- Back wall of a bench printer's cabinet; also carries three exhaust fans of 100 g. No finger may reach them.
- x from the middle, z from the floor.
- Covers the ends of skins and caps: 404 wide, z 22 to 1122, corners R32.
- Side frames: M4 at x ±193.75, z 90, 290, 490, 660, 860, 1060.
- Fans inside: 92 square, throat 88, screws of 5 on 82.5 square, at x ±110, z 445 and x 0, z 950.
- Filter cover outside the upper fan: M4 on 176 x 110, unscrewed at each filter change.
- Socket plate inside, 180 wide, from z 70.7 to 179.7: sockets fill x −79 to 72, z 85 to 155. M4 at x ±70, z 170.7 brace it against plugs.
- Dust filter, 140 wide, z 25.3 to 33.3, slides out to the rear; its flange is 150 wide and reaches z 38.3.
- Mains inside the cabinet: a strap from a bare side frame earths the panel, on a 6.3 x 0.8 tab inside at x −90, z 790.
- Yearly need: 300.

A flat sheet does all of this, so the panel is laser-cut from 1.9 mm 5052 and powder-coated, with no bends. All its openings come from the same cut.

Each fan blows through nine slots, 5 wide on a pitch of 8. A finger doesn't pass 5 mm, and the slots' summed length of 670 mm leaves about 3300 mm² open, a little over half of the throat's circle. The slots shorten toward top and bottom to stay within the fan's 88 mm throat.

The socket opening is 164 x 83. It clears every socket and laps the plate behind by 8 mm at each side, so no gap shows. Two screws above it tie the plate to the panel, which then shares the push of the plugs.

At the bottom edge a notch 141 wide and 11.8 high lets the dust filter through with 0.5 at the sides and above. The filter's flange covers that gap.

Four 5.4 holes take clinch nuts for the filter cover, because 1.9 mm of aluminium is too thin for M4 threads that are often undone.

Powder insulates the panel from the frame, so its screws can't be trusted to earth it. A bought aluminium tab for the earth strap is welded on inside before coating, and its blade is masked to stay bare. The program leaves the tab out, so the drawing must call for it.

The part in CadQuery (millimetres):

```python
"""Rear panel."""

from math import sqrt
import cadquery as cq

SIDES = (-1, 1)


def pair(x, *rows):
    """Places at -x and +x in each row."""
    return [(s * x, v) for v in rows for s in SIDES]


def four(a, b, at=(0, 0)):
    """The corners of a rectangle a x b."""
    return [(at[0] + s * a / 2, at[1] + t * b / 2) for t in SIDES for s in SIDES]


CLEAR = {3: 3.4, 4: 4.5, 5: 5.5, 6: 6.6, 8: 9, 10: 11}
CLINCH = {3: (4.2, 6.3, 1.5), 4: (5.4, 7.9, 2)}  # shank, body, height
WIDTH = 404
HEIGHT = 1100
CORNER = 32
BOTTOM = 22
SKIN = 1.9
SIDE_T = 12.7
OUTER = WIDTH / 2 - SKIN
INNER = OUTER - SIDE_T
BASE_TOP = 70.7
REAR_SCREWS = pair(INNER + SIDE_T / 2, 90, 290, 490, 660, 860, 1060)
INTAKE_FILTER_W = 140
INTAKE_FILTER_T = 8
FILTER_PLAY = 0.5
FILTER_RIDE = 1.4
FILTER_WAY = FILTER_RIDE + INTAKE_FILTER_T
VENT_W, VENT_PITCH = 5, 8
FAN_HOLES = 82.5
BAY_FANS = pair(110, 445)
FUME_FAN = (0, 950)
FILTER_SCREWS = four(176, 110)
SOCKETS_W = 180
SOCKETS_H = 97
LIP_SCREWS = pair(70, BASE_TOP + SOCKETS_H + 3)  # the rear panel takes the push of the plugs


def drill(points, d):
    """Round cutters through the skin at the places (x, z)."""
    return cq.Workplane("XZ").pushPoints(points).circle(d / 2).extrude(-SKIN)


def about(centre, places):
    return [(centre[0] + u, centre[1] + v) for u, v in places]


def panel(width, height, z, r):
    """An upright plate with round corners, centred at height z."""
    return cq.Workplane("XZ", origin=(0, 0, z)).rect(width, height).extrude(-SKIN).edges("|Y").fillet(r)


def grille(d):
    """The offset and length of each vent slot within a circle."""
    rows = int((d / 2 - VENT_W) / VENT_PITCH)
    return [(k * VENT_PITCH, round(sqrt(d * d - (2 * k * VENT_PITCH) ** 2))) for k in range(-rows, rows + 1)]


fans = [*BAY_FANS, FUME_FAN]

rear = (
    panel(WIDTH, HEIGHT, BOTTOM + HEIGHT / 2, CORNER)
    .cut(panel(SOCKETS_W - 16, SOCKETS_H - 14, BASE_TOP + SOCKETS_H / 2, 5))
    # the intake filter slides in here
    .cut(panel(INTAKE_FILTER_W + 2 * FILTER_PLAY, 2 * (SKIN + FILTER_WAY + FILTER_PLAY), BOTTOM, 1))
)
for v, length in grille(86):
    rear = rear.cut(
        cq.Workplane("XZ").pushPoints([(x, z + v) for x, z in fans]).slot2D(length, VENT_W).extrude(-SKIN)
    )
rear = (
    rear.cut(drill(REAR_SCREWS + LIP_SCREWS, 5))
    .cut(drill([p for fan in fans for p in four(FAN_HOLES, FAN_HOLES, fan)], CLEAR[5]))
    .cut(drill(about(FUME_FAN, FILTER_SCREWS), CLINCH[4][0]))
)

result = rear
```
